Where a motor's power cable enters, this cap keeps water out and takes any pull before it reaches the plug. The datum is the housing's flat top, midway between two M3 threads 13 mm to either side. The 7.5 mm cable comes in from the front, its centre 5.7 mm up, through a rubber grommet with a 9.6 mm neck and a body 12.8 mm wide and 3.9 mm long. A plastic saddle supports the cable from below, 2 mm behind the datum; its base is 1.8 mm thick. Further back stand the phase plug, 16 mm wide at 14.2 mm, and an earth screw at 8.7 mm, 12.3 mm aside. A gasket 1.2 mm thick seals the rim. The flat is 37 mm wide and ends 20.5 mm behind the datum; the height limit is 15 mm. The housing reaches about 100 °C. 50,000 a year.

Two screws have to do three jobs: press the gasket, squeeze the grommet and clamp the cable. The cap is moulded in flame-retardant, glass-filled PBT, 32 × 35 × 12.6 mm with a 1.7 mm wall.

A hard foot at each screw stops the cap 0.9 mm above the housing. The gasket is thus squeezed by a quarter, however hard the screws are turned.

A jaw inside, 2 mm thick, comes down on the cable over the saddle. Its arch sits 0.6 mm lower than the cable would lie, and so bites that far into the jacket. It lies 2 mm from the line of the screws, where they press hardest. The jaw's feet also hold the saddle's base down.

The grommet sits between the front wall and a second wall, 1.7 mm thick at the roof and 1.4 mm at the rim. All arches are open below with leaning flanks, so the core forms them without a slide. The screw heads sink into side recesses with floors 5.8 mm above the rim and so 6.7 mm above the housing.

The model, in build123d:

```python
"""Power cap. X points to the motor's rear and Z up, from the middle of the cap's rim: 4.5 mm behind the datum and 0.9 mm above it.

Names that end in _at are distances behind the motor's mounting face, where the datum is at 74.5.
"""

from functools import cache
from math import radians, tan
from build123d import *

m3_clear = 3.4
mould_draft = 1
cap_screw_at = 74.5
cap_screw_y = 13
gasket_gap = 0.9
foot_play = 0.3
foot_r = 2.6
cap_wall = 1.7
cap_edge_r = 0.6
power_cap_at, power_cap_size = 79, (32, 35, 12.6)
power_cap_shoulder, power_cap_bevel, power_cap_rear_bevel = 6.2, 2.8, 4
cap_recess_w, cap_recess_floor = 6.8, 5.8
power_cable_d, power_cable_h = 7.5, 4.8
grommet_neck = 9.4
grommet_length = 4
grommet_back = 1.8
clamp_at, clamp_t, clamp_bite = 76.5, 2, 0.6  # the cap's screws squeeze the jacket between two jaws, each biting so far
clamp_base = (7.6, 12.4, 1.8)


def lean(depth, angle):
    """How far a drafted wall moves over that depth."""
    return depth * tan(radians(angle))


def level(z):
    return Plane.XY.offset(z)


def facet(a, b, c):
    """The plane through three corners, taken anticlockwise from outside."""
    a, b, c = Vector(a), Vector(b), Vector(c)
    return Plane(origin=a, z_dir=(b - a).cross(c - a))


def both_sides(a, b, c):
    mirrored = [(x, -y, z) for x, y, z in (a, c, b)]
    return [facet(a, b, c), facet(*mirrored)]


def faceted(size, wall, facets):
    """A drafted block, cut back to its facets, with its edges rounded."""
    inset = wall + cap_edge_r
    with BuildPart() as block:
        with BuildSketch(level(-cap_edge_r)):
            Rectangle(size[0] - 2 * inset, size[1] - 2 * inset)
        extrude(amount=size[2] - wall, taper=mould_draft)
        for plane in facets:
            split(bisect_by=plane.offset(-inset), keep=Keep.BOTTOM)
        offset(amount=cap_edge_r, kind=Kind.ARC)
        split(bisect_by=Plane.XY, keep=Keep.TOP)
    return block.part


def power_cap_body(wall):
    x, y, top = power_cap_size[0] / 2, power_cap_size[1] / 2, power_cap_size[2]
    low, draw_in = power_cap_shoulder, lean(power_cap_shoulder, mould_draft)
    sides = both_sides((x, y - draw_in, low), (-x, y - draw_in, low), (0, y - power_cap_bevel, top))
    rear = facet((x - draw_in, -y, low), (x - draw_in, y, low), (x - power_cap_rear_bevel, 0, top))
    return faceted(power_cap_size, wall, [*sides, rear])


def cap_screw_slots(width, z=0):
    """From each screw of the power cap out to its side."""
    with BuildSketch(level(z)) as slots:
        with Locations((cap_screw_at - power_cap_at, cap_screw_y + width), (cap_screw_at - power_cap_at, -cap_screw_y - width)):
            SlotCenterToCenter(2 * width, width, rotation=90)
    return slots.sketch


def arch(width, plane, middle=power_cable_h):
    """Round over the power cable and open below, with flanks that lean for the mould."""
    foot = width / 2 + lean(middle, 3)
    with BuildSketch(plane) as outline:
        with BuildLine():
            Polyline((-width / 2, middle), (-foot, 0), (foot, 0), (width / 2, middle))
            ThreePointArc((width / 2, middle), (0, middle + width / 2), (-width / 2, middle))
        make_face()
    return outline.sketch


@cache
def power_cap_room():
    """The inside, with the screw bosses, the cable's arch, a wall that backs the grommet, and the clamp's upper jaw."""
    front = -power_cap_size[0] / 2
    with BuildPart() as room:
        add(power_cap_body(cap_wall))
        extrude(cap_screw_slots(cap_recess_w + 2 * cap_wall, power_cap_size[2]), amount=-power_cap_size[2], taper=mould_draft, mode=Mode.SUBTRACT)
        with BuildSketch(level(power_cap_size[2])):
            with Locations((front + cap_wall + grommet_length + grommet_back / 2, 0)):
                Rectangle(grommet_back, power_cap_size[1])
        extrude(amount=-power_cap_size[2], taper=mould_draft, mode=Mode.SUBTRACT)
        extrude(arch(grommet_neck, Plane.YZ.offset(front)), amount=cap_wall + grommet_length + 2.5, dir=(1, 0, 0))
        with BuildSketch(level(power_cap_size[2])):
            with Locations((clamp_at - power_cap_at, 0)):
                Rectangle(clamp_t + 2 * lean(power_cable_h, mould_draft), 2 * cap_screw_y)
        extrude(amount=clamp_base[2] - gasket_gap - power_cap_size[2], taper=mould_draft, mode=Mode.SUBTRACT)
        extrude(arch(power_cable_d, Plane.YZ.offset(clamp_at - power_cap_at), power_cable_h - clamp_bite), amount=clamp_t, dir=(1, 0, 0), both=True)
    return room.part


@cache
def make_power_cap():
    top = power_cap_size[2]
    with BuildPart() as cap:
        add(power_cap_body(0))
        with BuildSketch():
            add(cap_screw_slots(2 * foot_r + 0.8))
            Rectangle(power_cap_size[0], power_cap_size[1] - foot_play, mode=Mode.INTERSECT)
        extrude(amount=-gasket_gap)
        add(power_cap_room(), mode=Mode.SUBTRACT)
        extrude(cap_screw_slots(cap_recess_w, top), amount=cap_recess_floor - top, taper=mould_draft, mode=Mode.SUBTRACT)
        with BuildSketch(level(cap_recess_floor)):
            with Locations((cap_screw_at - power_cap_at, cap_screw_y), (cap_screw_at - power_cap_at, -cap_screw_y)):
                Circle(m3_clear / 2)
        extrude(amount=-cap_recess_floor - gasket_gap, taper=0.5, mode=Mode.SUBTRACT)
    return cap.part


result = make_power_cap()
```
